Each thruster of an underwater vehicle is a 56 mm round body that has to stand off from a flat 15 mm plate, because its 172 mm duct needs room; the plate's face lies 96 mm from the thruster's axis. Measured along the axis from the thruster's tail, the plate has countersunk holes for M5 × 35 screws at 85 and 142 mm, a lead leaves the body at 29 mm, the plain body ends at 178 mm and the duct begins at 238 mm. The mount passes on 150 N of thrust along the axis, either way, and the propeller's torque about it, 4.5 N m at most, and must let a crew change the thruster without taking the mount off; 600 a year, in salt water.

Thrust tips the mount: 150 N × 96 mm = 14.4 N m, which the two screws, 57 mm apart, take with about 250 N each. The propeller's torque tips it sideways, where the screws sit only 7.5 mm from the edge of a 15 mm slab: 4.5 N m / 7.5 mm = 600 N, or 300 N each. Together they pull the worse screw with 550 N, which shears the plastic round 20 mm of M5 thread with 1.8 MPa. That is modest, so a 15 mm slab of HDPE will do. It doesn't corrode.

The slab is routed from sheet, 104 mm long, and stays clear of both lead and duct. A 28 mm radius milled along its edge makes a seat for the round body.

Two slots, 20 × 7 mm, lie in line with the screws, and a 12 mm band clamp passes through each and round the thruster. Opening the bands frees the thruster while the mount stays in place. There are 14 mm of plastic between slot and body for the bands to pull against. The M5 threads are 22 mm deep, since plastic needs a long thread.

The part in build123d (millimetres):

```python
"""Pylon. The origin lies on the thruster's axis at its tail; z runs along the axis toward the duct, y toward the plate."""

from build123d import *

PITCH = {2.5: 0.45, 3: 0.5, 4: 0.7, 5: 0.8, 6: 1, 8: 1.25, 10: 1.5, 14: 2, 16: 2}  # ISO metric coarse
PLATE = 15
EDGE_SCREW = 35  # M5 into a plate's edge
MOTOR_D = 56
HOUSING_END = 178
PYLON_H = 96
PYLON_L = 104
BANDS = (85, 142)
BAND_W = 12
ON_BASE = (Align.CENTER, Align.CENTER, Align.MIN)
HANGING = (Align.CENTER, Align.CENTER, Align.MAX)


def facing(point, way):
    """A place on a face whose outward normal is way."""
    return Plane(point, z_dir=way).location


def drill(places, d, depth):
    with Locations(*places):
        Cylinder(d / 2, depth, align=HANGING, mode=Mode.SUBTRACT)


def tap(places, d, depth, pitch=None):
    """A blind thread, with its core hole three pitches deeper."""
    pitch = pitch or PITCH[d]
    drill(places, d, depth)
    drill(places, round(d - pitch, 1), depth + 3 * pitch)


BAND_SLOT = 14  # from the body that a band holds to the slot it passes through

middle, seat = sum(BANDS) / 2, MOTOR_D / 2
with BuildPart() as pylon:
    with BuildSketch(Plane.YZ):
        with Locations((seat - 2, middle)):
            Rectangle(PYLON_H - seat + 2, PYLON_L, align=(Align.MIN, Align.CENTER))
        with Locations(*[(seat + BAND_SLOT + 3.5, z) for z in BANDS]):
            SlotCenterToCenter(BAND_W + 1, 7, rotation=90, mode=Mode.SUBTRACT)
    extrude(amount=PLATE / 2, both=True)
    Cylinder(seat, HOUSING_END, align=ON_BASE, mode=Mode.SUBTRACT)
    tap([facing((0, PYLON_H, z), (0, 1, 0)) for z in BANDS], 5, EDGE_SCREW - PLATE + 2)

result = pylon.part
```
